- A spacer that a child slides on a toy's cross-shaped axle, where it stays by itself and keeps wheels and joints apart.
- Axle: 4.75 mm across, ribs 1.8 mm wide, running right through.
- It fills gaps of 8.15 to 8.2 mm between neighbours on the axle, and may rub on them as the axle turns at up to 115 rpm.
- One end must also be able to stand among four studs: 4.88 mm across, their centres on the corners of an 8 mm square about the axle.
- It has to hold at least 2 N endwise, the weight of the toy, and slide with a light push, well under 30 N.
- 1,000,000 a year.

A million a year, each with a grip that must be right, means a multi-cavity mould. I choose ABS, 7.8 mm long, so that the gap keeps some play.

The bore pinches the axle's ribs by 0.025 mm on one short land at mid-length and is drafted open from there. Two slits, 4.8 mm long and 1 mm wide, cut the wall at the land and let it spring. I estimate 7 N to slide it, to be tested.

The waist is 6.6 mm across, which leaves 0.9 mm over the tips of the ribs, enough for the plastic to fill. A flange of 7.4 x 1.1 mm at each end gives a broad face to rub on and an edge for fingernails.

Four studs leave a circle of only 6.4 mm between them, so a full 7.4 mm flange won't go in. One flange therefore has four round notches, down to the waist, which presses each stud by about 0.08 mm. That is tight, and the push it takes is to be tested; if it is too hard for a child, the notches go 0.04 mm into the waist and run on past the flange, to 1.7 mm from the end, the height of the studs, which halves the press.

CAD program (build123d, mm):

```python
"""Bush."""

import math
from functools import cache
from build123d import *

M = 8.0  # module: pitch of studs and holes
PLAY = 0.1  # each side of a piece stands back from the grid
DRAFT = 0.6
WALL = 1.5
SOCKET = M - 2 * PLAY - 2 * WALL  # 4.8: the room for a stud
AXLE_D, AXLE_RIB, AXLE_END = 4.75, 1.8, 0.6
CROSS_GRIP, CROSS_LAND = 0.025, 0.5  # a cross bore pinches the ribs' tips on one short land, and slides with 7 to 25 N; the kit's tools hold 0.01
CROSS_D, CROSS_RIB, LEAD_IN = AXLE_D - CROSS_GRIP, AXLE_RIB + 0.02, 0.3
THICK = 7.8
FLANGE_D, FLANGE_H = 7.4, 1.1
WAIST_D = 6.6  # leaves a wall that fills over the ribs of the cross bore
SLIT_W, SLIT_L = 1.0, 4.8  # spring slits of bushes and cross blocks
UP = (Align.CENTER, Align.CENTER, Align.MIN)
CUT = Mode.SUBTRACT


def outline(points):
    with BuildSketch() as sketch:
        with BuildLine():
            Polyline(*points, close=True)
        make_face()
    return sketch.sketch


def turned(points):
    """The solid of revolution of an (r, z) profile."""
    with BuildPart() as solid:
        with BuildSketch(Plane.XZ):
            add(outline(points))
        revolve(axis=Axis.Z)
    return solid.part


@cache
def cross_socket(depth, land=AXLE_END + 2 * CROSS_LAND, d=CROSS_D):
    """Cutter for a cross bore from its land at z = 0 to its mouth, which has a lead-in; in a blind bore the land reaches past the axle's round end."""
    r, flank, draft = d / 2, CROSS_RIB / 2, (depth - land) * math.tan(math.radians(DRAFT))
    side = [(flank, 0), (flank, land), (flank + draft, depth)]
    with BuildPart() as bore:
        with BuildSketch(Plane.XZ, Plane.YZ):
            add(outline(side + [(-x, z) for x, z in side[::-1]]))
        extrude(amount=M / 2, both=True)
        add(turned([(0, 0), (r, 0), (r, land), (r + draft, depth), (0, depth)]), mode=Mode.INTERSECT)
        with Locations(Location((0, 0, depth), (180, 0, 0))):
            Cone(1.3 + 2 * LEAD_IN, 1.0, 3 * LEAD_IN, align=UP)
    return bore.part


@cache
def cross_hole(length, d=CROSS_D):
    """Cutter for a cross bore right through, with its land at the origin."""
    with BuildPart() as bore:
        with Locations(Rotation(0, 0, 0), Rotation(180, 0, 0)):
            add(cross_socket(length / 2, CROSS_LAND / 2, d))
    return bore.part


@cache
def notched_flange():
    with BuildSketch() as sketch:
        Circle(FLANGE_D / 2)
        with PolarLocations(M / math.sqrt(2), 4, 45):
            Circle(SOCKET / 2 + PLAY, mode=CUT)
    return sketch.sketch


def slit():
    """Cutter for the two spring slits beside a cross bore that runs along z."""
    with BuildPart() as cutter:
        with BuildSketch(Plane.YZ):
            SlotOverall(SLIT_L, SLIT_W, rotation=90)
        extrude(amount=M / 2, both=True)
    return cutter.part


with BuildPart() as part:
    Cylinder(WAIST_D / 2, THICK)
    with Locations((0, 0, -THICK / 2)):
        Cylinder(FLANGE_D / 2, FLANGE_H, align=UP)
    with BuildSketch(Plane.XY.offset(THICK / 2)):
        add(notched_flange())
    extrude(amount=-FLANGE_H)
    add(cross_hole(THICK), mode=CUT)
    add(slit(), mode=CUT)

result = part.part
```
